The lower deck of a small four-rotor aircraft joins four arms, a roof and the camera and radio carriers. From its centre, x forward, the 19.5 mm wide arms lie on it along the diagonals, each with M3 bolts at 12 and 33 mm; a plate above them reaches 40 mm out. Circuit boards stand on M3 screws on a 30.5 mm square, and six M3 posts at x = 82, 33.8 and −70, y = ±13.6. Upright plates enter with 5.76 x 2 mm tabs: two at y = ±14.7, x = 45.2 and 72.2; one at x = −75.3 and −60.5, with y either 0 or −8. A 10 mm capacitor is tied down at x = 29, y = 0, and thin leads at x = 41, y = 6. Each arm lifts 10 N at 117.5 mm and may take 200 N in a landing. Low mass matters; 300 are needed a year.

The deck covers a large area and carries modest flight loads, so I choose 2 mm phenolic laminate, about half as dense as aluminium and insulating under the capacitor. It is routed from sheet.

- **Arm support:** a lobe follows each arm to 40 mm, level with the plate above, so the arm is backed on both faces.
- **Holes:** bolts, board screws and posts all get 3.1 mm holes. The close fit keeps the arms from shifting, and the same size serves the cable ties.
- **Tab slots:** 5.8 x 2.1 mm, with a 1 mm hole drilled in each corner. A round cutter would otherwise leave radii that hold off the square tabs.
- **Tail:** it spans y = 5 to −13, to hold both positions of the rear upright.

The nose ends in a small point. Laminate is the weak choice for the 200 N landing, so the bolted joint needs a test.

The part in build123d (millimetres):

```python
"""Bottom plate."""

from math import cos, radians, sin
from build123d import *

PLATE_T = 2
M3_HOLE = 3.1  # close, so that the arms can't shift
ARM_ANGLES = (-135, -45, 135, 45)  # rotors 1 to 4: rear right, front right, rear left, front left
ARM_W = 19.5
ARM_BOLTS_U = (12, 33)
STACK_PITCH = 30.5  # standard flight controller hole square
CLAMP_U = 40  # how far bottom plate and cross plate reach along the arms
BODY_Y = 18.5  # half widths of the top and bottom plates
END_Y = 17
NOSE_X = 86
END_R = 3.5
STANDOFF_Y = 13.6
STANDOFF_XS = (82, 33.8, -70)
SPIKE_L = 5
SPIKE_BASE = 7
TAIL_X = -84
TAIL_ROOT_X = -73.6
TAIL_Y = (5, -13)
SLOT = (5.8, 2.1)  # between its flats; the sheet is picked to 0.05
SLOT_RELIEF = (1, 0.2)  # drilled in each corner, so that the square tab bears on the slot's ends: diameter, how far inside
SIDE_Y = 14.7  # middle of a camera plate
SIDE_TAB_XS = (45.2, 72.2)
REAR_TAB_XS = (-75.3, -60.5)
REAR_YS = (0, -8)  # it stands in the middle, or at one side
CAPACITOR = (10, 16)  # diameter, length
CAPACITOR_TIE_X = 29
TIE = (2.5, 1)
LEAD_TIE = (41, 6)  # holds the camera's leads to the bottom plate
LEAD_TIE_PITCH = 6.8


def polar(r, angle):
    return r * cos(radians(angle)), r * sin(radians(angle))


def rounded(corners):
    """A polygon from (x, y, corner radius)."""
    with BuildSketch() as sketch:
        with BuildLine():
            Polyline(*[c[:2] for c in corners], close=True)
        make_face()
        for x, y, r in corners:
            if r:
                fillet(sketch.vertices().sort_by_distance((x, y, 0))[0], r)
    face = sketch.face()
    return face if face.normal_at().Z > 0 else -face


def flipped(corners):
    """The other side of an outline, in running order."""
    return [(x, -y, r) for x, y, r in reversed(corners)]


def tail_corners():
    """The tail stands to the right of the middle, under both places of the rear plate."""
    left, right = TAIL_Y
    return [(TAIL_ROOT_X, END_Y, END_R), (TAIL_ROOT_X, left + 1, 1.5), (TAIL_X, left, 3),
            (TAIL_X, right, 3), (TAIL_ROOT_X - 0.6, right - 0.6, 1.5), (TAIL_ROOT_X + 1.4, -END_Y, 2.5)]


STANDOFFS = [(x, side * STANDOFF_Y) for x in STANDOFF_XS for side in (-1, 1)]
SIDE_SLOT_Y = SIDE_Y + (SLOT[1] - PLATE_T) / 2  # the camera's screws draw its plates against the slots' inner walls
TAB_SLOTS = [(x, side * SIDE_SLOT_Y) for x in SIDE_TAB_XS for side in (-1, 1)] + [(x, y) for x in REAR_TAB_XS for y in REAR_YS]
SLOT_CORNERS = [(x + i * (SLOT[0] / 2 - SLOT_RELIEF[1]), y + j * (SLOT[1] / 2 - SLOT_RELIEF[1])) for x, y in TAB_SLOTS for i in (-1, 1) for j in (-1, 1)]
TIE_HOLES = [(x, y + side * pitch / 2) for x, y, pitch in ((*LEAD_TIE, LEAD_TIE_PITCH), (CAPACITOR_TIE_X, 0, CAPACITOR[0] + TIE[1])) for side in (-1, 1)]
ARM_BOLTS = [polar(u, a) for u in ARM_BOLTS_U for a in ARM_ANGLES]
STACK_U = STACK_PITCH / 2 / cos(radians(45))
STACK = [polar(STACK_U, a) for a in ARM_ANGLES]


def tab_slots():
    with BuildSketch() as sketch:
        with Locations(*TAB_SLOTS):
            Rectangle(*SLOT)
        with Locations(*SLOT_CORNERS):
            Circle(SLOT_RELIEF[0] / 2)
    return sketch.sketch


reach, edge = CLAMP_U / cos(radians(45)), ARM_W / 2 / cos(radians(45))
lobe = [(reach - BODY_Y, BODY_Y, 4), ((reach - edge) / 2, (reach + edge) / 2, 3), (BODY_Y - edge, BODY_Y, 4)]  # under an arm
left = [(NOSE_X, SPIKE_BASE / 2, 1), (NOSE_X, END_Y, END_R), *lobe, *[(-x, y, r) for x, y, r in reversed(lobe)]]
with BuildPart() as plate:
    with BuildSketch():
        add(rounded([(NOSE_X + SPIKE_L, 0, 1), *left, *tail_corners(), *flipped(left)]))
        with Locations(*STANDOFFS, *ARM_BOLTS, *STACK, *TIE_HOLES):
            Circle(M3_HOLE / 2, mode=Mode.SUBTRACT)
        add(tab_slots(), mode=Mode.SUBTRACT)
    extrude(amount=PLATE_T)

result = plate.part
```
